Four of these keep a press brake's ram upright, two on each side and 570 mm apart in height. Each is fixed to the ram's back and reaches round the inner edge of a way of ground C45. Depths count from the ram's back face, widths outboard from the way's edge.

- Way: depth 70 to 110.
- Ram: two M20 threads, 90 apart in height, 35 inboard.
- Pads, 33 outboard: before the way a bronze disc, 56 x 12; behind it a screwed pad, M60 x 2, with an 80 lock nut. They set 0.03 play a side.
- Lower blocks also need an M24 side pad, at depth 90.
- Wiper on top: two M5 screws, 33 outboard, 74 apart across the way.
- Behind the way, a fixed plate begins 80 outboard.

The front pad needs grease from the inboard side. Each millimetre that the 785 kN rod force lies out of plane loads a pad with 1.4 kN. Yearly need: 600.

The block is a C, 140 high, flame-cut from thick S355 with its mouth. At 600 a year that needs no pattern, and only the working faces and holes are machined.

The mouth is 54 wide and stays 7 clear of the way on both sides and 10 at its edge, so its steel never touches. Its tips end 75 outboard, 5 short of the fixed plate.

Strength is not the limit: each millimetre of offset adds 1,400 x 43 / (140 x 35² / 6) = 2 MPa in the rear jaw.

The disc's seat is bored through the core hole of the M60 thread. This puts both pads on one axis, and the 56 disc goes in the same way. The M20 screws sit in deep counterbores in the 50 spine and clamp 50 of steel.

A drilling from the inboard face leads grease to the disc. The block is alike above and below its middle and has wiper threads in both ends. Turned over, it fits the other side.

The part in build123d (millimetres):

```python
"""Guide block. Reaches round the way's inner edge, with a fixed pad before it and a screwed one behind.

Drawn for the right side: x runs outboard, with the way's edge at 1045; y runs backward, with the ram's back face at 35; z = 0 is the block's middle."""

from typing import NamedTuple
from build123d import *

X, Y, Z = Vector(1, 0, 0), Vector(0, 1, 0), Vector(0, 0, 1)
CUT = Mode.SUBTRACT
SIDES = (-1, 1)  # left, right


def about(middle, width):
    return middle - width / 2, middle + width / 2


def rounds(starts, way, d, length, mode=Mode.ADD):
    """Round bosses, or holes, that run from each start along way."""
    with Locations(*[Plane(Vector(start), z_dir=way).location for start in starts]):
        Cylinder(d / 2, length, align=(Align.CENTER, Align.CENTER, Align.MIN), mode=mode)


def outline(plane, corners):
    """A sketch through corners (u, v), or (u, v, radius) where they are rounded."""
    with BuildSketch() as sketch:
        Polygon(*[corner[:2] for corner in corners], align=None)
        for u, v, radius in [corner for corner in corners if len(corner) == 3]:
            fillet(sketch.vertices().sort_by_distance((u, v, 0))[0], radius)
    return plane * sketch.sketch


def prism(axis, span, corners, mode=Mode.ADD):
    """An outline extruded over span: corners are (y, z) along X, (x, z) along Y, (x, y) along Z."""
    plane = Plane.YZ if axis is X else Plane.XZ if axis is Y else Plane.XY
    extrude(outline(plane, corners).moved(Pos(axis * min(span))), amount=abs(span[1] - span[0]), dir=axis, mode=mode)


SHEET = 2  # covers; every bend has an inside radius of one thickness
PITCH = {4: 0.7, 5: 0.8, 6: 1, 8: 1.25, 10: 1.5, 12: 1.75, 16: 2, 20: 2.5, 24: 3, 30: 3.5}
CLEAR = {4: 4.5, 5: 5.5, 6: 6.6, 8: 9, 10: 11, 12: 13.5, 16: 17.5, 20: 22, 24: 26, 30: 33}
HEAD = {4: 7, 5: 8.5, 6: 10, 8: 13, 10: 16, 12: 18, 16: 24, 20: 30, 24: 36}
CAP = "ISO4762"
BUTTON = "ISO7380"
SUNK = "ISO10642"


class Screws(NamedTuple):
    """A pattern of like screws. at: under their heads; way: where they point; grip: what they pass before their thread; sunk: depth of the counterbore."""
    standard: str
    d: int
    length: int
    grip: float
    way: Vector
    at: list
    sunk: float = 0

    def on(self, place):
        return self._replace(way=(place * Pos(self.way)).position - place.position, at=[(place * Pos(Vector(p))).position for p in self.at])

    def side(self, side):
        flip = lambda v: Vector(side * v.X, v.Y, v.Z)
        return self._replace(way=flip(self.way), at=[flip(Vector(p)) for p in self.at])

    def past(self, depth):
        return [Vector(p) + self.way * depth for p in self.at]


def core(d, pitch):
    """The tap drill of a thread."""
    return round(d - pitch, 1)


def clearance(*patterns):
    for s in patterns:
        rounds(s.at, s.way, CLEAR[s.d], s.grip, CUT)
        if s.sunk:
            rounds(s.at, -s.way, HEAD[s.d] + 2, s.sunk, CUT)
        if s.standard == SUNK:
            with Locations(*[Plane(Vector(p), z_dir=s.way).location for p in s.past(-0.2)]):
                Cone(1.12 * s.d + 0.2, 0, 1.12 * s.d + 0.2, align=(Align.CENTER, Align.CENTER, Align.MIN), mode=CUT)


def tapped(*patterns, through=0):
    for s in patterns:
        rounds(s.past(s.grip), s.way, s.d, through or s.length - s.grip + 2 * PITCH[s.d], CUT)


class Bores(NamedTuple):
    """Like holes that take no screw of the machine. at: their mouths; way: into the piece."""
    d: float
    depth: float
    way: Vector
    at: list

    def side(self, side):
        flip = lambda v: Vector(side * v.X, v.Y, v.Z)
        return self._replace(way=flip(self.way), at=[flip(Vector(p)) for p in self.at])

    def places(self, depth=0):
        return [Plane(Vector(p) + self.way * depth, z_dir=-self.way).location for p in self.at]


def bores(*each):
    for holes in each:
        rounds(holes.at, holes.way, holes.d, holes.depth, CUT)


NIPPLE_D = 10
NIPPLE_PITCH = 1
NIPPLE_DEEP = 8
PLATE = 70  # ram and bed
FACE = PLATE / 2
FRAME_X, FRAME_T = 1330, 60  # side frames and cylinders
FRAME_IN, FRAME_OUT = about(FRAME_X, FRAME_T)
FRAME_TOP = 2440
THROAT = 410
CYLINDER_SQUARE = 280
CYLINDER_BACK = CYLINDER_SQUARE / 2
SEAT_SUNK = 5
OVERRUN = 5
WAY_Y = (105, CYLINDER_BACK + SEAT_SUNK)
GUIDE_HIGH = 140
GUIDE_X = (960, 985, 1035, 1120)
GUIDE_BACK = 187
GUIDE_MOUTH = about(sum(WAY_Y) / 2, 54)
GUIDE_PLAY = 0.03
GUIDE_SCREWS = Screws(CAP, 20, 80, 50, -Y, [(1010, FACE + 50, z) for z in about(0, 90)], GUIDE_BACK - FACE - 50)
PAD_X = 1078
PAD_D = 56
PAD_T = 12
PAD_SEAT = Bores(PAD_D, GUIDE_MOUTH[0] - (WAY_Y[0] - GUIDE_PLAY - PAD_T), -Y, [(PAD_X, GUIDE_MOUTH[0], 0)])
KEEPER_THREAD = Bores(60, GUIDE_BACK - GUIDE_MOUTH[1], -Y, [(PAD_X, GUIDE_BACK, 0)])
FLANK_THREAD = Bores(24, GUIDE_X[2] - GUIDE_X[1], X, [(GUIDE_X[1], sum(WAY_Y) / 2, 0)])
GUIDE_NIPPLE = Bores(NIPPLE_D, NIPPLE_DEEP, X, [(GUIDE_X[0], FACE + 25, 0)])
GREASE_WAY = GUIDE_NIPPLE._replace(d=core(NIPPLE_D, NIPPLE_PITCH), depth=PAD_X - GUIDE_X[0] + OVERRUN)
GREASE_OUTLET = PAD_SEAT._replace(d=8, depth=GUIDE_MOUTH[0] - GUIDE_NIPPLE.at[0][1])
WIPER_T = 5
WIPER_SCREWS = Screws(BUTTON, 5, 12, WIPER_T, -Z, [(PAD_X, y, GUIDE_HIGH / 2 + WIPER_T) for y in about(sum(WAY_Y) / 2, 74)])
SCALE_FRAME_X = (1388, 1403)
SCALE_Y = 205
SCALE_HEAD_Z = 1550
LINK_X = (1406, 1421)
SCALE_ROD = 80
LINK_Z = SCALE_HEAD_Z - SCALE_ROD
HOOD_Z = (1922, 2737)
FASCIA_Z = (2180, 2720)
NOTCH_Z = 2280
LAMP_LONG = 1720
LAMP_Y = (-85, -55)
LAMP_ENTRY = Bores(12, SHEET, Z, [(30 - LAMP_LONG / 2, sum(LAMP_Y) / 2, NOTCH_Z)])
BOSS_HIGH = 15  # welded bosses, tapped M8
CABINET_Y = (620, 1420)
CABINET_Z = (880, 2080)
CABINET_DEEP = 278
CABINET_DOOR_DEEP = 20
CABINET_FACE = -FRAME_OUT - CABINET_DEEP - 2 - CABINET_DOOR_DEEP
CABINET_MOUTH = -FRAME_OUT - CABINET_DEEP
MOUNT_T = 3
MOUNT_FACE = -FRAME_OUT - SHEET - BOSS_HIGH - MOUNT_T


def on_cabinet(y, z, x=CABINET_FACE):
    return Plane((x, y, z), x_dir=-Y, z_dir=-X).location


class Module(NamedTuple):
    """What clips onto a rail. wide: along it; ways: wire entries in its upper and in its lower side."""
    wide: float
    high: float
    deep: float
    ways: int


MODULES = {"End clip": Module(9.5, 48, 35, 0), "Terminal strip": Module(31.2, 48, 47, 6), "Valve terminals": Module(72.8, 48, 47, 14), "Supply terminals": Module(51, 48, 47, 5), "Motor terminals": Module(40.8, 48, 47, 4),
           "Pump breaker": Module(54, 85, 74, 3), "Pump contactor": Module(55, 114, 135, 4), "Soft starter": Module(45, 125, 120, 4), "Crowning breaker": Module(45, 97, 92, 3),
           "Crowning contactor": Module(45, 58, 78, 4), "Drive breaker": Module(18, 85, 74, 1), "Supply breaker": Module(18, 85, 74, 1), "Power supply": Module(85, 125, 130, 6),
           "Circuit protector": Module(36, 90, 80, 4), "Safety controller": Module(135, 100, 115, 25), "Axis controller": Module(130, 100, 80, 17), "Valve amplifier": Module(110, 100, 80, 18)}
RAIL_ROWS = {1050: ["Terminal strip"] * 11 + ["Supply terminals"], 1295: ["Circuit protector", "Safety controller", "Axis controller", "Valve amplifier"],
             1590: ["Drive breaker", "Supply breaker", "Power supply", "Crowning contactor", "Crowning contactor", "Crowning breaker", "Soft starter", "Pump contactor", "Pump breaker"],
             1850: ["Terminal strip"] * 2 + ["Valve terminals"] * 2 + ["Terminal strip", "Motor terminals"]}  # height of the rail -> what it carries, from the front of the machine backward
DIN_RAIL_Y = 1030
DUCT_Z = (1155, 1435, 1745)
TERMINAL_RAILS, DUCTS = [[Plane((MOUNT_FACE, DIN_RAIL_Y, z), x_dir=Y, z_dir=-X).location for z in heights] for heights in (RAIL_ROWS, DUCT_Z)]
SERVO_DRIVE = on_cabinet(722, 1590, MOUNT_FACE)
BOND_GLAND = Plane((-FRAME_OUT - 60, CABINET_Y[0] + 42, CABINET_Z[0]), z_dir=-Z).location  # for the frame's earth wire


def rail_row(k):
    """Names and places of what the k-th rail carries, between two end clips."""
    names = ["End clip", *list(RAIL_ROWS.values())[k], "End clip"]
    widths = [MODULES[name].wide for name in names]
    return [(name, TERMINAL_RAILS[k] * Pos(sum(widths[:n]) + (widths[n] - sum(widths)) / 2, 0, 2)) for n, name in enumerate(names)]


def clipped(name):
    return [place for k in range(len(RAIL_ROWS)) for other, place in rail_row(k) if other == name]


def entry(place, rank=0):
    """The gland in the cabinet's floor or roof that lines up with a place on the mounting plate; glands stand in two ranks."""
    upper = place.position.Z > max(DUCT_Z)
    return Plane((MOUNT_FACE - 50 - 40 * rank, place.position.Y, CABINET_Z[upper]), z_dir=Z if upper else -Z).location


CABINET_GLANDS = [entry(strip, k % 2) for k, strip in enumerate(clipped("Terminal strip"))] + [BOND_GLAND] + [entry(SERVO_DRIVE * Pos(x, 0, 0), 1) for x in about(0, -40)]


def guide_outline():
    (heel, spine, root, tip), (front, back) = GUIDE_X, GUIDE_MOUTH
    return [(heel, FACE), (tip, FACE), (tip, front), (root, front, 8), (root, back, 8), (tip, back), (tip, GUIDE_BACK), (spine, GUIDE_BACK), (spine, front), (heel, front - (spine - heel))]


def wiper_threads():
    """In both ends, since the left block is a right one turned over."""
    return [WIPER_SCREWS, WIPER_SCREWS.on(Pos(2 * PAD_X, 0, 0) * Rot(0, 180, 0))]


ties = {}  # name -> the copy that its mount sticks on, and the mount's place


def stick(name, on, at, out, along):
    ties[name] = on, Plane(at, x_dir=along, z_dir=out).location


for s, hand in zip(SIDES, ("left", "right")):
    n, frame = (3 + s) // 2, f"{hand.title()} side frame-1"
    stick(f"{hand} link", f"Scale link-{n}", (s * LINK_X[1], 110, LINK_Z + 15), X * s, -Z)
    stick(f"{hand} scale", f"Scale frame-{n}", (s * SCALE_FRAME_X[1], SCALE_Y + 52, 1620), X * s, Z)
    for name, z in (("high", 1300), ("low", 760)):
        stick(f"{hand} throat {name}", f"Scale frame-{n}", (s * SCALE_FRAME_X[1], THROAT + 55, z), X * s, -Z)
    for name, y, z, along in (("rear", 1400, 200, Z), ("middle", 1000, 470, -Y)):
        stick(f"{hand} {name}", frame, (s * FRAME_IN, y, z), X * -s, along)
    stick(f"{hand} top", frame, (s * FRAME_X, 640, FRAME_TOP), Z, Y)
stick("fascia", "Fascia-1", (LAMP_ENTRY.at[0][0], LAMP_Y[0], FASCIA_Z[1] - SHEET), -Z, Y)
for name, x in (("inner", -1020), ("outer", -1380)):
    stick(f"hood {name}", "Hood top-1", (x, 20, HOOD_Z[1] - SHEET), -Z, -X)
stick("lamp", "Left side frame-1", (-FRAME_OUT, 740, 2340), -X, Y)
stick("pendant", "Left side frame-1", (-FRAME_OUT, 545, 2070), -X, Z)
for name, place in zip(("servo encoder", "servo motor"), CABINET_GLANDS[-2:]):
    stick(name, "Mounting plate-1", (MOUNT_FACE, place.position.Y, 1220), -X, Z)
stick("drive", "Mounting plate-1", (MOUNT_FACE, 745, DUCT_Z[2]), -X, Y)
stick("wall", "Cabinet-1", (CABINET_MOUTH + 80, CABINET_Y[1] - SHEET, 1060), -Y, Z)
for name, y, z in (("door", 1365, 1530), ("fan", 1235, 1400)):
    stick(name, "Cabinet door-1", (CABINET_FACE + SHEET, y, z), X, Z)

with BuildPart() as guide:
    prism(Z, about(0, GUIDE_HIGH), guide_outline())
    clearance(GUIDE_SCREWS)
    tapped(*wiper_threads())
    bores(PAD_SEAT, KEEPER_THREAD, GUIDE_NIPPLE, GREASE_WAY, GREASE_OUTLET, FLANK_THREAD)

result = guide.part
```
